This body carries every piece of a small indoor balancing robot that often falls on its head; 100 are needed a year, from a workshop whose machines take 200 mm. In mm, with x from the middle and z from the floor, its flat front takes two motor clamps (M2 screws at x ±30.5, z 28.5 and 51.5; keys 11 x 1.6, 2.5 deep, at x ±32, z 32.7 and 47.3), M2 screws at (0, 113.5), (-17, 167.5) and (21, 167.5), a tongue 10 x 3, 2 deep, at z 183.5, and a battery pad 36 x 12 at z 192. Behind, a controller lies 12.6 from the front on M2 screws at (±19, 64), (±21.8, 33.2), (0, 92.5) and (0, 113.5); motor leads cross below the motors within 6 of the middle, wheels start at x ±42.5, and the head takes 10 N at z 173.

The 10 N push sets the shape. At the mast's foot, 70 mm up, it gives 10 x 103 = 1,030 N mm. A strip 18 x 3 mm would see 38 MPa, so I use a tray 10 mm deep with a 3 mm web and 2 mm side ribs, which sees 11 MPa. It is PETG, printed solid on the flat front: the mast then bends along its layers, and the tray opens upward without support.

The carrier is 81 mm wide, which leaves 2 mm to each wheel. A notch 14 x 5 mm in its lower edge lets the motor leads through. The head is 57 mm wide, enough to back the pad and hold the screw at x 21.

Every screw enters a 6.4 mm boss with a 3 mm hole for a heat-set insert. The controller's bosses stand 2.6 mm above the tray's rim. Key slots have 0.1 mm a side to push in, and the tongue's slot 0.3 mm to slide. At 175 mm long, the piece fits the printer.

The part in CadQuery (millimetres):

```python
"""Frame. Carrier, mast and head in one piece. The near face, the flat front, is z = 0 and the tray lies behind it, toward -z. Heights from the floor, the brief's z, run along y here."""

import cadquery as cq

WHEEL_D = 80
AXLE_Z = WHEEL_D / 2
MOTOR_FACE_X = 41
FRAME_T = 10
WEB_T, RIM_T, RIB_T = 3, 2, 1.6  # a ribbed tray, open to the far side
CARRIER_W, CARRIER_BOTTOM, CARRIER_TOP = 81, 25, 55
SHOULDER_W, SHOULDER_FOOT_W, SHOULDER_TOP = 48, 58, 70
MAST_W = 18
HEAD_W, HEAD_BOTTOM, HEAD_TOP = 57, 152, 200
OUTER_R, INNER_R = 4, 1.5
CROSS_RIBS = [69.2, 92.5, 113.5, 133, 152.8, 168, 189]
NOTCH_W, NOTCH_H = 14, 5  # the motor leads are laid into a notch of the carrier's lower edge
INSERT_D = 3
INSERT_HOLE_L = 5.2
BOSS_D = 6.4
PLAY, SLIDE = 0.2, 0.3  # clearances of printed pieces, to push and to slide
CLAMP_SCREW_PITCH, CLAMP_SCREW_Z = 23, -10.5
KEY_Z = -9
KEY_PITCH = 14.6
KEY_W = 1.6
KEY_L = 11
LEDGE_Z = 185
LEDGE_T = 3
TONGUE_L = 10
POWER_Z = 173
POWER_HOLES = [(-17, -5.5), (21, -5.5)]
BOARD_STAND = 12.6  # bosses lift the controller off the rim
CONTROL_Z = 56
TAB_HOLES = [(0, 57.5), (0, 36.5)]
CONTROL_HOLES = [(s * u, v) for u, v in ((19, 8), (21.8, -22.8)) for s in (1, -1)] + TAB_HOLES
CLIP_Z = CONTROL_Z + TAB_HOLES[0][1]
SIDES = (-1, 1)


def far_bosses():
    """Where the controller is screwed to the frame, as (x, height)."""
    return [(-u, CONTROL_Z + v) for u, v in CONTROL_HOLES]


def head_screws():
    return [(u, POWER_Z + v) for u, v in POWER_HOLES]


def clamp_screws():
    return [(s * (MOTOR_FACE_X + CLAMP_SCREW_Z), AXLE_Z + t * CLAMP_SCREW_PITCH / 2) for s in SIDES for t in SIDES]


half = [(NOTCH_W / 2, CARRIER_BOTTOM + NOTCH_H), (NOTCH_W / 2, CARRIER_BOTTOM),
        (CARRIER_W / 2, CARRIER_BOTTOM), (CARRIER_W / 2, CARRIER_TOP), (SHOULDER_FOOT_W / 2, CARRIER_TOP),
        (SHOULDER_W / 2, SHOULDER_TOP), (MAST_W / 2, SHOULDER_TOP), (MAST_W / 2, HEAD_BOTTOM),
        (HEAD_W / 2, HEAD_BOTTOM), (HEAD_W / 2, HEAD_TOP)]
outline = cq.Wire.makePolygon(half + [(-x, y) for x, y in reversed(half)], close=True)
for radius, widths in ((INNER_R, (MAST_W, NOTCH_W)), (OUTER_R, (CARRIER_W, SHOULDER_W, HEAD_W))):
    corners = [v for v in outline.Vertices() if round(2 * abs(v.X), 3) in widths]
    outline = outline.fillet2D(radius, corners)

tray = (
    cq.Workplane(obj=outline).toPending()
    .offset2D(-RIM_T, "arc")
    .extrude(-FRAME_T)
    .pushPoints([(s * (MAST_W - RIM_T) / 2, (CARRIER_BOTTOM + HEAD_TOP) / 2) for s in SIDES])
    .rect(RIM_T, HEAD_TOP - CARRIER_BOTTOM)
    .cutBlind(-FRAME_T)
    .pushPoints([(0, z) for z in CROSS_RIBS])
    .rect(CARRIER_W, RIB_T)
    .cutBlind(-FRAME_T)
    .pushPoints(head_screws() + clamp_screws())
    .circle(BOSS_D / 2)
    .cutBlind(-FRAME_T)
    .translate((0, 0, -WEB_T))
)
frame = (
    cq.Workplane(obj=outline).toPending()
    .extrude(-FRAME_T)
    .faces(">Z").edges().chamfer(0.5)
    .cut(tray)
)

# bosses for the controller, and the inserts' holes
bosses = (
    cq.Workplane("XY", origin=(0, 0, -WEB_T))
    .pushPoints(far_bosses())
    .circle(BOSS_D / 2)
    .extrude(WEB_T - BOARD_STAND)
)
far_holes = (
    cq.Workplane("XY", origin=(0, 0, -BOARD_STAND))
    .pushPoints(far_bosses())
    .circle(INSERT_D / 2)
    .extrude(INSERT_HOLE_L)
)
near_holes = (
    cq.Workplane("XY")
    .pushPoints([(0, CLIP_Z)] + head_screws() + clamp_screws())
    .circle(INSERT_D / 2)
    .extrude(-BOARD_STAND)
)
frame = frame.union(bosses).cut(far_holes).cut(near_holes)

# slots through the web for the clamps' keys and the ledge's tongue
key_slots = (
    cq.Workplane("XY")
    .pushPoints([(s * (MOTOR_FACE_X + KEY_Z), AXLE_Z + t * KEY_PITCH / 2) for s in SIDES for t in SIDES])
    .rect(KEY_L + PLAY, KEY_W + PLAY)
    .extrude(-FRAME_T)
)
tongue_slot = (
    cq.Workplane("XY")
    .center(0, LEDGE_Z - LEDGE_T / 2)
    .rect(TONGUE_L + 2 * SLIDE, LEDGE_T + 2 * SLIDE)
    .extrude(-FRAME_T)
)

result = frame.cut(key_slots).cut(tongue_slot)
```
